The smooth back of a 25 mm wide car accessory belt runs over this pulley at up to 35 m/s and loads it with up to 550 N. It turns on the outer ring of a sealed 6203 bearing, 40 mm across and 12 mm wide, and the belt's middle plane lies 1.5 mm behind the bearing's middle; the belt needs at least 65 mm of diameter, and a neighbouring pulley's axis is 81 mm away. Two go into each unit, 200,000 a year, in grit, salt and -40 to +120 °C.

At 200,000 a year the pulley is moulded straight round the bearing, which saves a press fit. PA6-GF30 keeps its stiffness better in the heat than plain polyamide and does not rust.

The tread is 72 mm across. That clears the belt's minimum and leaves 9 mm to an equal neighbour. It is 30 mm wide, with 29.1 mm at full diameter, so a 25 mm belt has about 2 mm to spare on each side. It is turned after moulding, because mould draft would leave a taper that steers the belt.

A 46 mm hub puts 3 mm of plastic round the bearing. Lips 1.5 mm thick close in to about 38 mm on both sides, so the ring cannot creep out. The rim is about 2.4 mm thick on a 1.8 mm web. On each side 33 radial ribs, about 1 mm thick at their edges, hold the rim up every 6.4 mm. They are thinner than the rim, to limit sink marks in the tread.

The part in FreeCAD (millimetres):

```python
"""Pulley. Its origin is the middle of the bearing."""

import math
import FreeCAD as App
import Part
from FreeCAD import Vector

STEEP_DRAFT = 1
CHAMFER = 0.5
PULLEY_D, PULLEY_W, PULLEY_Z = 72, 30, 65
RIM_T, WEB_T = 2.4, 1.8
RIM_STEP_W, RIM_STEP_H = 0.7, 0.4  # round the front edge of the tread
RIBS, RIB_T, RIB_SET = 33, 1, 1.5
BEARING_D = 40
BEARING_W = 12
BEARING_Z = 75.5
PULLEY_HUB_D, LIP_D, LIP_T = 46, 38, 1.5
MOULD_DRAFT = 0.55
WEB_FILLET = 0.5


def lean(height, angle):
    return height * math.tan(math.radians(angle))


def turn(points):
    outline = Part.makePolygon([Vector(x, 0, z) for x, z in points + points[:1]])
    return Part.Face(outline).revolve(Vector(0, 0, 0), Vector(0, 0, 1), 360)


back = PULLEY_Z - BEARING_Z - BEARING_W / 2
front, lip, web = back + PULLEY_W, BEARING_W / 2 + LIP_T, WEB_T / 2
r, rim, boss, seat = PULLEY_D / 2, PULLEY_D / 2 - RIM_T, PULLEY_HUB_D / 2, BEARING_D / 2
high = 1 - back
wall, flank = lean(front, STEEP_DRAFT), lean(lip, STEEP_DRAFT)

# One rib, thickest at the middle of the web
rib_envelope = turn([(boss - 1, -lip), (boss, -lip), (rim + 0.1, back + RIB_SET),
                     (rim + 0.1, front - RIB_SET), (boss, lip), (boss - 1, lip)])
rib_mid = RIB_T / 2 + lean(high, MOULD_DRAFT)
rib_points = [(RIB_T / 2, -high), (rib_mid, 0), (RIB_T / 2, high),
              (-RIB_T / 2, high), (-rib_mid, 0), (-RIB_T / 2, -high)]
rib_outline = Part.makePolygon([Vector(0, y, z) for y, z in rib_points + rib_points[:1]])
rib = Part.Face(rib_outline).extrude(Vector(r, 0, 0)).common(rib_envelope)
ribs = [rib.rotated(Vector(0, 0, 0), Vector(0, 0, 1), i * 360 / RIBS) for i in range(RIBS)]

# Half section (r, z)
halves = [[(seat, way * BEARING_W / 2), (LIP_D / 2, way * BEARING_W / 2), (LIP_D / 2 + 0.1, way * lip), (boss, way * lip),
           (boss + flank, way * web), (rim - wall, way * web), (rim, end)] for way, end in ((-1, back), (1, front))]
tread = [(r - CHAMFER, back), (r, back + CHAMFER), (r, front - RIM_STEP_H), (r - RIM_STEP_W, front - RIM_STEP_H), (r - RIM_STEP_W, front)]
points = halves[0] + tread + halves[1][::-1]
pulley = turn(points)

# The corners at the web rounded
corners = [e for e in pulley.Edges
           if isinstance(e.Curve, Part.Circle) and abs(abs(e.Curve.Center.z) - web) < 1e-5]
pulley = pulley.makeFillet(WEB_FILLET, corners)
pulley = pulley.multiFuse(ribs).removeSplitter()

result = pulley
Part.show(result)
```
